- The front lower shell of a rail robot: it covers boards and drive, and comes off downward for service.
- Datum: camera axis x = 0 (nose negative), centreline y = 0, rail underside z = 0.
- Chassis: underside z = −17; M4 clearance holes at (−283, ±55), (−60, ±78).
- Deck edge: z = −13 to −10, half width 97, nose at x = −330.5, with 2 mm foam tape to squeeze.
- Tail shell: begins at x = −36 at z = −71, and leans 3° forward going up.
- Lamps M10 at y = ±78 and stop switch M16 at y = 0, all at z = −27, facing ahead.
- Underneath: a pod 78 wide, 2 thick, with side screws at x = −183 and −82, z = −79, and a sensor with M3 threads at (−289, ±7).
- Drain spout: 7 mm at (−165, 23), to z = −72. Contents reach z = −67.
- A box top at z = −116, behind x = −54, limits the first drop.
- Two upright channels: x = −38 to 38, outward from y = ±43, up to z = −20. The shell is notched to pass them.
- Neck under the tail: 83 wide, begins at x = −36. Its front cover, z = −71 to −112, hangs on the pod's screws and comes off first.
- Knocks, drips, ammonia. 100 yearly.

A large, light shell that is knocked and removed often suits ABS. At 100 a year for several years, an aluminium mould costs less than printing each one.

Walls are about 3 mm. The shell is widest at its rim, 203 mm, so it draws from the mould and squeezes the deck's tape as it rises. The slots and the holes for lamps, switch and lug inserts lie across the draw, and are cut after moulding. Inside corners have 1.5 mm radii, less at the bosses; the one under each lamp stays sharp, to free its nut. The rear end leans 3° with the tail's, 0.3 mm away, so it drops without rubbing.

The keel, z = −71 to −68, clears the contents by 1 mm. With the neck's cover off, it can drop 40 mm and still clear the box by 5 mm.

Four bosses end at z = −57 and take inserts for 40 mm pillars up to the chassis, which spares the mould tall thin bosses. Four lugs below the keel hold the pod from inside. The nose is flat and 3.5 mm thick round the switch, and two brows give the lamps flat faces. Each flank has a 26 × 2 mm slot.

The model, in CadQuery:

```python
"""Hull. It comes off with the robot on its rail, and bares boards, fuse, driver and belt."""

import math
import cadquery as cq

SIDES = (-1, 1)
CLEAR = {2: 2.4, 2.5: 2.9, 3: 3.4, 4: 4.5, 5: 5.5, 6: 6.6, 8: 9}
PLAY = 0.3  # between neighbouring pieces
RACK_Y = 23
WALL, DECK_Z, CHASSIS_T, CREASE_Z, KEEL_Z, DRAFT, DECK_GAP = 3, -10, 4, -62, -71, 1, 1.5
LEAN = math.tan(math.radians(DRAFT))
SHUT_OFF, INSIDE_R = 3, 1.5  # the draft where a mould's halves shut on each other, and the round in the shells' inside corners
SHUT_LEAN = math.tan(math.radians(SHUT_OFF))
CHASSIS_Z = DECK_Z - WALL
BAY_Z = CHASSIS_Z - CHASSIS_T
SHOULDER_X, HIP_X = -252, 30
NOSE_CURVE = [(0, 1), (0.48, 0.84), (0.71, 0.655), (0.89, 0.4)]  # shares of the nose's length and half width
TAIL_CURVE = [(0, 1), (0.38, 0.75), (0.72, 0.475), (0.94, 0.22)]
FLANK = [(CREASE_Z, 96, -329, 120), (-38, 99.5, -333, 123.5), (DECK_Z, 101.5, -335, 125.5)]  # height, half width, nose, tail
BELLY = [(KEEL_Z, 50, -304, 90), (-69, 69, -312, 101), (-66, 86, -322, 113), FLANK[0]]
NOTCH_X, NOTCH_Y = 41.5, 42
SPLIT_X = -36  # hull and tail part here, at the keel
LAMP_X, LAMP_Y, LAMP_Z = -313, 78, -27
LAMP_D = 10
LAMP_POD = [(SHOULDER_X, 100), (LAMP_X, 91), (LAMP_X, 50), (SHOULDER_X, 50)]
LAMP_POD_LOW = (-36, -46)  # its underside, front and back
VENT_X, VENT_L, VENT_H, VENT_Z = -268, 26, 2, -18
BUTTON_X, BUTTON_Z, BUTTON_D, BUTTON_HOLE, BUTTON_WALL = -335, -27, 30, 16, 3.5
SHELL_SCREWS = [(x, s * y) for x, y in ((-283, 55), (-60, 78)) for s in SIDES]
WAIST_X = NOTCH_X + WALL + DECK_GAP
POD_SCREW_X, POD_SCREW_Z = (-183, -82), -79
LUG_Y, LUG_L, LUG_T, LUG_H, PILLAR_L, BOSS_D, BOSS_FLOOR = 36.4, 10, 4.2, 12, 40, 9, -65
BOSS_Z = BAY_Z - PILLAR_L
EYE_X = -289
EYE_SCREWS = 14
EYE_LEAD_X = -262
PINION_X = -165
SPOUT_D = 7


def plan(z, half, nose, tail, inset=0):
    """The body's outline at one height: a round nose, straight flanks and a boat tail."""
    half, nose, tail = half - inset, nose + inset, tail - inset

    def end(root, tip, shares):
        side = [(root + (tip - root) * a, half * b) for a, b in shares]
        return [*side, (tip, 0), *[(x, -y) for x, y in reversed(side)]]

    return (
        cq.Workplane("XY", origin=(0, 0, z))
        .spline(end(SHOULDER_X, nose, NOSE_CURVE))
        .lineTo(HIP_X, -half)
        .spline(end(HIP_X, tail, TAIL_CURVE)[::-1])
        .close()
        .val()
    )


def notch(side, inset=0, radius=0):
    """The waist's cut-out on one side, which widens downward by its draft."""
    grow = -KEEL_Z * LEAN
    top = cq.Sketch().rect(2 * (NOTCH_X + inset), 2 * (40 + inset))
    low = cq.Sketch().rect(2 * (NOTCH_X + inset + grow), 2 * (40 + inset + grow))
    if radius:
        top = top.vertices().fillet(radius)
        low = low.vertices().fillet(radius + grow)
    return (
        cq.Workplane("XY", origin=(0, side * (NOTCH_Y + 40), DECK_Z))
        .placeSketch(top, low.moved(cq.Location((0, 0, KEEL_Z))))
        .loft()
    )


def brow(side, inset=0):
    """It carries a lamp: a flat face, a flat flank and an underside that falls toward the shoulder."""
    (back, wide), (front, narrow), (_, root), _ = LAMP_POD
    points = [(x, side * y) for x, y in ((back, wide - inset), (front + inset, narrow - inset), (front + inset, root), (back, root))]
    profile = (
        cq.Workplane("XZ")
        .polyline([(LAMP_X, DECK_Z + 1), (LAMP_X, LAMP_POD_LOW[0] + inset), (SHOULDER_X, LAMP_POD_LOW[1] + inset), (SHOULDER_X, DECK_Z + 1)])
        .close()
        .extrude(120, both=True)
    )
    body = (
        cq.Workplane("XY", origin=(0, 0, DECK_Z))
        .polyline(points[::side])
        .close()
        .extrude(-40, taper=DRAFT)
        .intersect(profile)
    )
    if inset:  # the corner under the lamp stays free for its nut
        body = (
            body.edges()
            .filter(lambda e: e.Center().z < DECK_Z - 1 and abs(e.Center().y) > LAMP_Y and e.Center().x < SHOULDER_X - 1)
            .fillet(INSIDE_R)
        )
    return body


def on_wall(point):
    """A place on an upright front wall of the hull, which leans by its draft; y is up."""
    return cq.Plane(origin=point, xDir=(0, -1, 0), normal=(-1, 0, -LEAN))


ON_NOSE = on_wall((BUTTON_X, 0, BUTTON_Z))
ON_BROWS = [on_wall((LAMP_X + (DECK_Z - LAMP_Z) * LEAN, s * LAMP_Y, LAMP_Z)) for s in SIDES]


def bore(place, d, depth):
    """A hole through the wall at the place."""
    return cq.Workplane(place).workplane(offset=0.5).circle(d / 2).extrude(-depth - 1)


def seat(place, r, depth=0):
    """A flat round a hole in the wall, open up to the rim so that it draws."""
    above = cq.Workplane("XY", origin=(BUTTON_X, 0, DECK_Z)).rect(100, 100).extrude(50)
    return (
        cq.Workplane(place)
        .workplane(offset=-depth)
        .moveTo(-r, 0)
        .threePointArc((0, -r), (r, 0))
        .lineTo(r + 1, 20)
        .lineTo(-r - 1, 20)
        .close()
        .extrude(-5)
        .cut(above)
    )


def hull_outside():
    """Belly, flanks and brows as one solid."""
    body = cq.Workplane(obj=cq.Solid.makeLoft([plan(*row) for row in BELLY]))
    body = body.union(cq.Workplane(obj=cq.Solid.makeLoft([plan(*row) for row in FLANK])))
    for s in SIDES:
        body = body.union(brow(s))
    body = body.union(seat(ON_NOSE, BUTTON_D / 2 - 1))
    for s in SIDES:
        body = body.cut(notch(s, 0, INSIDE_R))
    lugs = (  # lugs inside the pod
        cq.Workplane("XY", origin=(0, 0, KEEL_Z))
        .pushPoints([(x, s * (LUG_Y - LUG_T / 2)) for x in POD_SCREW_X for s in SIDES])
        .rect(LUG_L, LUG_T)
        .extrude(-LUG_H, taper=DRAFT)
    )
    return body.union(lugs)


def hull_room():
    """The inside of hull and tail, round the hull's four bosses for the pillars, and the holes in the keel."""
    crease = (CREASE_Z + WALL - 0.3, *FLANK[0][1:], WALL - 0.5)

    def juts(c):  # the notches' four corners, round which the tapes run
        return abs(c.x) < WAIST_X and abs(c.y) < NOTCH_Y and c.z > CREASE_Z

    low = cq.Solid.makeLoft([*[plan(z + WALL, *sizes, 1) for z, *sizes in BELLY[:3]], plan(*crease)])
    high = cq.Solid.makeLoft([plan(*crease), *[plan(*row, WALL) for row in FLANK[1:]]])
    room = cq.Workplane(obj=low).union(cq.Workplane(obj=high))
    for s in SIDES:
        room = room.cut(notch(s, WALL))
    room = (
        room.edges()
        .filter(lambda e: e.Center().z < DECK_Z - 1 and not juts(e.Center()))
        .fillet(INSIDE_R)
    )
    for s in SIDES:
        room = room.union(brow(s, WALL))
    room = room.union(seat(ON_NOSE, BUTTON_D / 2 - 3, BUTTON_WALL))

    boss_h, reach = BOSS_Z - KEEL_Z, BOSS_D / 2 + 1
    for x, y in SHELL_SCREWS:
        boss = cq.Solid.makeCone(BOSS_D / 2 + boss_h * LEAN, BOSS_D / 2, boss_h, cq.Vector(x, y, KEEL_Z), cq.Vector(0, 0, 1))
        foot = cq.selectors.BoxSelector((x - reach, y - reach, KEEL_Z), (x + reach, y + reach, BOSS_Z - 1), boundingbox=True)
        room = room.cut(cq.Workplane(obj=boss)).edges(foot).fillet(INSIDE_R / 2)
    room = room.union(
        cq.Workplane("XY", origin=(0, 0, BOSS_Z)).pushPoints(SHELL_SCREWS).circle(5 / 2).extrude(BOSS_FLOOR - BOSS_Z)
    )

    for points, d in (([(EYE_LEAD_X, 0)], 12), ([(EYE_X, s * EYE_SCREWS / 2) for s in SIDES], CLEAR[3]),
                      ([(PINION_X, RACK_Y)], SPOUT_D + 2)):
        room = room.union(cq.Workplane("XY", origin=(0, 0, KEEL_Z)).pushPoints(points).circle(d / 2).extrude(WALL + 1))
    return room


def vent(side, length=16):
    return (
        cq.Workplane("XZ", origin=(0, side * 88, 0))
        .center(VENT_X, VENT_Z)
        .slot2D(VENT_L, VENT_H)
        .extrude(-side * length)
    )


# What lies ahead of the split. Both ends lean one way, so the seam is even and the hull drops clear.
seam = cq.Plane(origin=(SPLIT_X - PLAY, 0, KEEL_Z), xDir=(0, 1, 0), normal=(-1, 0, -SHUT_LEAN))
hull = hull_outside().copyWorkplane(cq.Workplane(seam)).split(keepTop=True)

hull = hull.cut(hull_room())
for s in SIDES:
    hull = hull.cut(vent(s))
for place in ON_BROWS:
    hull = hull.cut(bore(place, LAMP_D + 0.2, WALL))
hull = hull.cut(bore(ON_NOSE, BUTTON_HOLE + 0.25, BUTTON_WALL))
hull = hull.cut(
    cq.Workplane("XZ")
    .pushPoints([(x, POD_SCREW_Z) for x in POD_SCREW_X])
    .circle(4 / 2)
    .extrude(LUG_Y + 0.5, both=True)
)

result = hull
```
